Two hollow joint motors drive a robot arm; this part holds the stator and the rear bearing of each. Heights in mm from the face where it meets the front shield.

- Shield: 108 across, with a 76 spigot 2 high. Four M5 on a 97 circle at 45° hold the motor; two M4 on the same circle, at 90° and 270°, tie shield and housing.
- Stator: 76 across, from 8 to 58, bonded in. Windings, 72 across, reach to 65. Its air gap to the rotor is 0.5.
- Rear bearing: 35 x 47 x 7, at 67 to 74, free to shift along the axis.
- Encoder: 62 across, seated at 77, two M3 on 54 at 90° and 270°. A cap with a 66 bore covers it, with four M3 on 76 at 45°.
- A 5.5 lead leaves sideways at 62.5, at 180°. An M4 screw on the 97 circle, also at 180°, holds an earth wire.
- Peak torque 7.2 N m at up to 6,000 rpm; the stator's heat must get out.
- The motor passes through a 114 hole.
- 1,000 a year.

The 0.5 mm air gap rules the shape. Stator bore and bearing seat must share one axis, so both open toward the shield and are turned in one chucking. The bore is 76 mm, steps to 73 mm round the rear windings, and ends in the 47 mm seat. That seat is 7.5 mm long for a 7 mm bearing, which leaves the bearing room to shift.

I turn it from 6061, which carries the stator's heat well. The body is 86 mm across, a 5 mm wall. On the 97 mm circle the M5 heads then clear it by about 1 mm. The flange is 108 mm like the shield, 7 mm thick, and passes the 114 mm hole.

At the rear a thin spigot fits the cap's bore and surrounds the encoder, so it centres the cap without dowels. An 8 mm side hole takes the lead with a grommet, and the flange has an M4 thread for an earth wire.

The model, in CadQuery:

```python
"""Motor housing. The face that meets the shield lies at z = 10, so heights here are 10 more than in the brief; the encoder's end is up."""

import math
import cadquery as cq

PITCH = {3: 0.5}  # ISO 261: coarse up to M6
CLEARANCE = {4: 4.5, 5: 5.5}  # ISO 273 medium
DRILL_POINT = 140
LEAD_IN = 0.5
SLIP = 0.04

MOTOR_FLANGE = 108
SHIELD_T = 10
FLANGE_T = 7
MOTOR_D = 86
REAR_BEARING, REAR_BEARING_Z = (35, 47, 7), 77  # 61807
STATOR_D = 76
STACK = (18, 68)
HOUSING_END = 87
CAP_BORE, HEAD_RECESS, SPIGOT_END = 66, 63, HOUSING_END + 2.5  # a spigot round the encoder's head centres the cap on the housing
HOUSING_PROFILE = [(STATOR_D / 2, SHIELD_T, LEAD_IN), (MOTOR_FLANGE / 2, SHIELD_T, LEAD_IN), (MOTOR_FLANGE / 2, SHIELD_T + FLANGE_T, LEAD_IN), (MOTOR_D / 2, SHIELD_T + FLANGE_T),
                   (MOTOR_D / 2, HOUSING_END, LEAD_IN), ((CAP_BORE - SLIP) / 2, HOUSING_END), ((CAP_BORE - SLIP) / 2, SPIGOT_END, LEAD_IN), (HEAD_RECESS / 2, SPIGOT_END), (HEAD_RECESS / 2, HOUSING_END),
                   (21.5, HOUSING_END, LEAD_IN), (21.5, REAR_BEARING_Z + REAR_BEARING[2] + 0.5), (REAR_BEARING[1] / 2, REAR_BEARING_Z + REAR_BEARING[2] + 0.5),
                   (REAR_BEARING[1] / 2, REAR_BEARING_Z, LEAD_IN), (36.5, REAR_BEARING_Z), (36.5, STACK[1]), (STATOR_D / 2, STACK[1])]
MOTOR_CIRCLE = 97
HEAD_CIRCLE = 54
CAP_CIRCLE = 76
SCREW_D, SCREW_DEPTH = 3, 6
EARTH_SCREW_D = 4
LEAD_HOLE = 8


def chamfered(profile):
    """A profile's corners (r, z); one with a third size is cut off by so much."""
    out = []
    for before, corner, after in zip(profile[-1:] + profile, profile, profile[1:] + profile[:1]):
        if len(corner) == 3:
            here = cq.Vector(*corner[:2])
            out += [(here + (cq.Vector(*other[:2]) - here).normalized() * corner[2]).toTuple()[:2] for other in (before, after)]
        else:
            out.append(corner)
    return out


def revolved(profile):
    return cq.Workplane("XZ").polyline(chamfered(profile)).close().revolve(360, (0, 0, 0), (0, 1, 0))


# Blind tapped hole: the thread, then the core drill and its point
core = SCREW_D - PITCH[SCREW_D]
drilled = SCREW_DEPTH + 3 * PITCH[SCREW_D]
tip = drilled + core / 2 / math.tan(math.radians(DRILL_POINT / 2))
screw_hole = revolved([(0, 0), (SCREW_D / 2, 0), (SCREW_D / 2, -SCREW_DEPTH), (core / 2, -SCREW_DEPTH), (core / 2, -drilled), (0, -tip)]).val()

flange = cq.Workplane("XY", origin=(0, 0, SHIELD_T))
end = cq.Workplane("XY", origin=(0, 0, HOUSING_END))

mount_holes = flange.polarArray(MOTOR_CIRCLE / 2, 45, 360, 4).circle(CLEARANCE[5] / 2).extrude(FLANGE_T)
tie_holes = flange.pushPoints([(0, MOTOR_CIRCLE / 2), (0, -MOTOR_CIRCLE / 2)]).circle(CLEARANCE[4] / 2).extrude(FLANGE_T)
earth_screw = flange.center(-MOTOR_CIRCLE / 2, 0).circle(EARTH_SCREW_D / 2).extrude(FLANGE_T)
head_screws = end.pushPoints([(0, HEAD_CIRCLE / 2), (0, -HEAD_CIRCLE / 2)]).eachpoint(lambda loc: screw_hole.moved(loc))
cap_screws = end.polarArray(CAP_CIRCLE / 2, 45, 360, 4).eachpoint(lambda loc: screw_hole.moved(loc))
lead_hole = cq.Workplane("YZ", origin=(-MOTOR_D / 2, 0, 72.5)).circle(LEAD_HOLE / 2).extrude(7)

result = (
    revolved(HOUSING_PROFILE)
    .cut(mount_holes)
    .cut(tie_holes)
    .cut(earth_screw)
    .cut(head_screws)
    .cut(cap_screws)
    .cut(lead_hole)
)
```
